An outdoor robot carries a turtle-like character on its flat deck. This is the character's left paw, which should seem to grow out of the domed shell.

The origin is the dome's axis at deck level; x is to the robot's left, -y forward.

- The dome is a ball of 193 mm radius, centred 21 mm above the deck. Below that its skirt flares by 3 degrees. The paw must follow it with a fine, even gap and never rub.
- The paw points forward and outward, 30 degrees from straight ahead.
- The head's base is a circle of 133.3 mm radius around x 0, y -160. Stay clear of it.
- The deck is 4 mm thick, with 6.6 mm holes at (217.0, -117.3) and (153.0, -154.3), reached from below.
- No fixing may show. White, with no sharp edges, as children will touch it.
- Sun, rain and knocks. 100 a year.

The difficult edge is the one against the dome, a curved cut through a slanting arch. Printing it in PA12 powder needs no tool, which suits 100 a year. The paw is then painted white.

It is an arch 92 mm wide and 62 mm high, with a 12 mm radius round its front end. The dome's own shape, enlarged by 0.8 mm, is cut out of its back, so the seam stays even down to the flared skirt. At the deck the paw passes the head with about 3 mm to spare. The cut alone would leave a sharp outer edge along the seam: on the paw's outward side it narrows to about 45 degrees, where a child's finger can reach it. So that edge is rounded to a 1 mm radius all the way along.

The inside is hollow, open below and towards the dome, with 3 mm walls, which saves powder and lets the loose powder out. Two bosses, 14 mm across and 14 mm high, stand over the deck's holes and merge with the side walls. Each has a 6 mm hole, 10 mm deep, for a melted-in M5 insert. Screws come up through the deck, so nothing shows from outside.

CAD program (CadQuery, mm):

```python
"""Left paw."""

import math
import cadquery as cq

INSERT_HOLE = 6
INSERT_DEPTH = 10
DOME_R, DOME_RISE = 193, 21  # the centres of dome and head lie DOME_RISE above the deck
DOME_DRAFT = 3  # their skirts flare to leave the forming tool
SHELL_WALL = 3
SEAM = 0.8
SEAM_EDGE_R = 1  # on the outer edge along the seam, which children can touch
PAW_W, PAW_ARCH, PAW_RISE, PAW_EDGE_R, PAW_TURN, PAW_ROOT, PAW_L = 92, 51, 11, 12, 30, (162, -96), 65
BOSS_D, BOSS_H, PAW_BOSS = 14, 14, (37, 46)


def sin(degrees):
    return math.sin(math.radians(degrees))


def cos(degrees):
    return math.cos(math.radians(degrees))


def tan(degrees):
    return math.tan(math.radians(degrees))


PAW_PLANE = cq.Plane((*PAW_ROOT, 0), (cos(PAW_TURN), sin(PAW_TURN), 0), (sin(PAW_TURN), -cos(PAW_TURN), 0))  # z runs along the paw, y up
PAW_BOSSES = [PAW_PLANE.toWorldCoords((s * PAW_BOSS[0], 0, PAW_BOSS[1])).toTuple()[:2] for s in (1, -1)]


def skirt_radius(r, z):
    return r / cos(DOME_DRAFT) + (DOME_RISE - z) * tan(DOME_DRAFT)


def ball_body(r, past=0):
    """A ball on a short skirt that stands on z = 0, or goes below it by past."""
    middle = (DOME_DRAFT + 90) / 2
    return (
        cq.Workplane("YZ")
        .moveTo(0, -past)
        .lineTo(skirt_radius(r, -past), -past)
        .lineTo(r * cos(DOME_DRAFT), DOME_RISE + r * sin(DOME_DRAFT))
        .threePointArc((r * cos(middle), DOME_RISE + r * sin(middle)), (0, DOME_RISE + r))
        .close()
        .revolve(360, (0, 0), (0, 1))
    )


def paw_body(inset, past=0):
    """An arch that runs out of the dome, with a rounded end."""
    w = PAW_W / 2 - inset
    return (
        cq.Workplane(PAW_PLANE)
        .workplane(offset=-PAW_L)
        .moveTo(w, -past)
        .lineTo(w, PAW_RISE)
        .ellipseArc(w, PAW_ARCH - inset, 0, 180)
        .lineTo(-w, -past)
        .close()
        .extrude(2 * PAW_L - inset)
        .faces(cq.selectors.DirectionMinMaxSelector(PAW_PLANE.zDir, True))
        .edges("not <Z")
        .fillet(PAW_EDGE_R - inset)
    )


def make_left_paw():
    """The dome's axis is the origin."""
    paw = paw_body(0).cut(ball_body(DOME_R + SEAM, past=2))
    # The seam's edge is rounded while the paw is solid; the circles on the cut are its foot and the skirt's upper end.
    paw = paw.faces("%SPHERE or %CONE").edges("not %CIRCLE").fillet(SEAM_EDGE_R)
    paw = paw.cut(paw_body(SHELL_WALL, 1))
    paw = paw.solids().sort(lambda solid: solid.Volume())[-1]
    bosses = cq.Workplane("XY").pushPoints(PAW_BOSSES).circle(BOSS_D / 2).extrude(BOSS_H)
    holes = cq.Workplane("XY").pushPoints(PAW_BOSSES).circle(INSERT_HOLE / 2).extrude(INSERT_DEPTH)
    return paw.union(bosses).cut(holes)


result = make_left_paw()
```
